- Spreads the force of two screws over the soft plastic flange of a lead-screw nut. One per stage, 200 a year.
- Datum: the nut's axis.
- Flange: 27 mm across, with flats 16.4 mm apart, in acetal. Its two holes lie at x = ±10.5, midway between the flats.
- Screws: M2.5, heads 4.5 mm across, about 500 N each, so that a 380 N crash can't lift the nut.
- The plate goes on over the nut's collar, 14 mm across.
- Room: 28.5 mm wide, 9 mm above and below the axis. About 9 mm is free in front of the flange, screw heads included.
- Greasy, indoors.

Under a bare M2.5 head, 500 N on a ring from 2.9 to 4.5 mm is 54 MPa, too much for acetal over time. A plate over the whole flange has about 240 mm² of contact, so 1,000 N comes to some 4 MPa on average. But 1 mm of steel bends on acetal, and most of the force lands within about 2 mm of each head: 500 N on some 42 mm² is about 12 MPa, still under a quarter of the bare head's.

The piece is flat, so it is laser-cut from 1 mm stainless 304 and tumbled. Stainless needs no coating next to the grease. The outline follows the flange: 27 mm round with flats 16.4 mm apart, inside the 18 mm of height.

The 14.3 mm bore passes the collar with 0.15 mm all round. It leaves just over 1 mm of metal at the flats, where no screw presses. The screw holes are 2.9 mm.

The model, in CadQuery:

```python
"""Nut plate. Spreads the two screws' force over the acetal flange."""

import cadquery as cq

CLEAR = {2.5: 2.9, 3: 3.4, 4: 4.5, 6: 6.6}
AXIS_H = 18  # the nut's axis; heights (_H) are from the stage's mounting face
BRACKET_W = 27
BRACKET_LOW_H = 9.8
NUT_PLATE_T = 1
NUT_PLATE_BORE = 14.3
NUT_SCREW_X = 10.5
NUT_FLANGE_FLATS = 2 * (AXIS_H - BRACKET_LOW_H)
SIDES = (-1, 1)
NUT_HOLES = [(s * NUT_SCREW_X, 0) for s in SIDES]


flats = cq.Workplane("XY").rect(2 * BRACKET_W, NUT_FLANGE_FLATS).extrude(NUT_PLATE_T)

result = (
    cq.Workplane("XY")
    .circle(BRACKET_W / 2)
    .extrude(NUT_PLATE_T)
    .intersect(flats)
    .faces(">Z")
    .workplane(origin=(0, 0, 0))
    .hole(NUT_PLATE_BORE)
    .pushPoints(NUT_HOLES)
    .hole(CLEAR[2.5])
)
```
